Two stub shafts per robot, 800 a year, carry its elbow housing in the lower arm and a balancing spring outside that. Let z = 0 be the housing's machined face, z outward: the housing has a 50 mm bore there, 15 mm deep, with 40 mm of iron behind it for fixing. A taper roller bearing of 60 mm bore sits with the back of its inner ring at z = 58 and its load centre near z = 56, and its play must be adjustable from outside. A seal with a 60 mm lip runs inboard of it. The spring's eye has a bearing of 40 mm bore and 28 mm width, centred at z = 164, and pulls across the shaft with up to 8.9 kN; the housing loads each shaft with up to 39 kN the same way, or 33 kN the opposite way.

Bending decides. It is worst when housing and spring pull opposite ways: at the housing's face that makes 33 x 56 + 8.9 x (164 - 56) = 2,810 N m. A solid 50 mm section would take that with 229 MPa, but behind the pilot the shaft narrows to 32 mm, where it would make 873 MPa, beyond the 650 MPa yield of quenched and tempered 42CrMo4. So the clamped shoulder must take it.

The shaft is turned from bar, and its bearing seats are ground. An M36 x 2 thread behind the pilot pulls a 56 mm shoulder against the housing's face, so the pilot only centres, and takes what cross load the friction leaves. The 60 mm seat runs from z = 5 to 55 and serves both seal and bearing.

With a pilot to fit the 50 mm bore, a plain 60 mm shoulder would be too narrow. Between its own chamfer and the bore's, 0.8 mm each, it would bear on a ring of 51.6 to 58.4 mm. This would need 216 kN to stay closed under 2,810 N m, and then press the iron with 736 MPa at its edge, where common ductile iron bears about 600. Nor would the chamfer lead the shaft into the seal's lip, which wants a start at 56 mm. So the pilot is 40 mm thick, and the 60 mm seat begins with a cone from 56 mm, 5 mm long. The housing's designer is asked to make the bore 40 mm instead of 50, at the same depth. The ring of 41.6 to 56 mm then stays closed from 259 kN, with 469 MPa at its edge. The shaft is tightened with 1,900 N m, which gives 290 kN at a friction of 0.14, and 399 kN at 0.10. Even the latter presses the ring's edge with no more than 596 MPa, and makes 496 MPa in the neck, or 555 MPa with the twist of tightening.

From z = 58 to 78 follows an M60 x 2 thread, whose nut sets the bearing's play. The middle is 52 mm thick, with two flats 46 mm apart for the spanner that tightens the shaft. At z = 150 a step to 40 mm locates the spring's bearing, and an M40 x 1.5 thread at the end holds it.

The model, in FreeCAD:

```python
"""Elbow shaft."""

import math
import FreeCAD as App
import Part
from FreeCAD import Vector

SIDES = (1, -1)  # +x side, -x side

LEAD_IN = 0.8
# The step without length is the shoulder, tightened with 1,900 N m; from it a cone leads into the seal's lip
ELBOW_SHAFT = [(36, -54, -18), (32, -18, -14), (39.95, -14, 0), (56, 0, 0), (60, 5, 55), (57, 55, 58), (60, 58, 78), (52, 78, 147), (47, 147, 150), (40, 150, 175.5), (37.5, 175.5, 177.5), (40, 177.5, 193)]
ELBOW_FLATS = (46, 95, 125)


def spin(section):
    """Revolves a section (radius, z) about z."""
    points = [Vector(r, 0, z) for r, z in section]
    face = Part.Face(Part.makePolygon(points + points[:1]))
    return face.revolve(Vector(0, 0, 0), Vector(0, 0, 1), 360)


def stepped(steps, edge=LEAD_IN):
    """The line (radius, z) along steps (diameter, z0, z1), with a chamfer on each corner that stands out. A cone spans a gap between two steps."""
    line = []
    for k, (d, z0, z1) in enumerate(steps):
        rises = [(d - steps[j][0]) / 2 * (abs(steps[j][end] - z) < 1e-6) if 0 <= j < len(steps) else 9 for j, end, z in ((k - 1, 2, z0), (k + 1, 1, z1))]
        a, b = (min(edge, rise, z1 - z0) for rise in rises)
        line += [(d / 2 - a, z0), (d / 2, z0 + a)] if a > 0 else [(d / 2, z0)]
        line += [(d / 2, z1 - b), (d / 2 - b, z1)] if b > 0 else [(d / 2, z1)]
    return [p for k, p in enumerate(line) if not k or math.dist(p, line[k - 1]) > 1e-6]


def turned(outside):
    """A turned body from its outer steps."""
    return spin(stepped(outside) + [(0, outside[-1][2]), (0, outside[0][1])])


def flats(shape, across_flats, z0, z1):
    for s in SIDES:
        x0 = min(s * across_flats / 2, s * across_flats)
        shape = shape.cut(Part.makeBox(across_flats / 2, 2 * across_flats, z1 - z0, Vector(x0, -across_flats, z0)))
    return shape


def make_elbow_shaft():
    return flats(turned(ELBOW_SHAFT), *ELBOW_FLATS)


result = make_elbow_shaft()
Part.show(result)
```
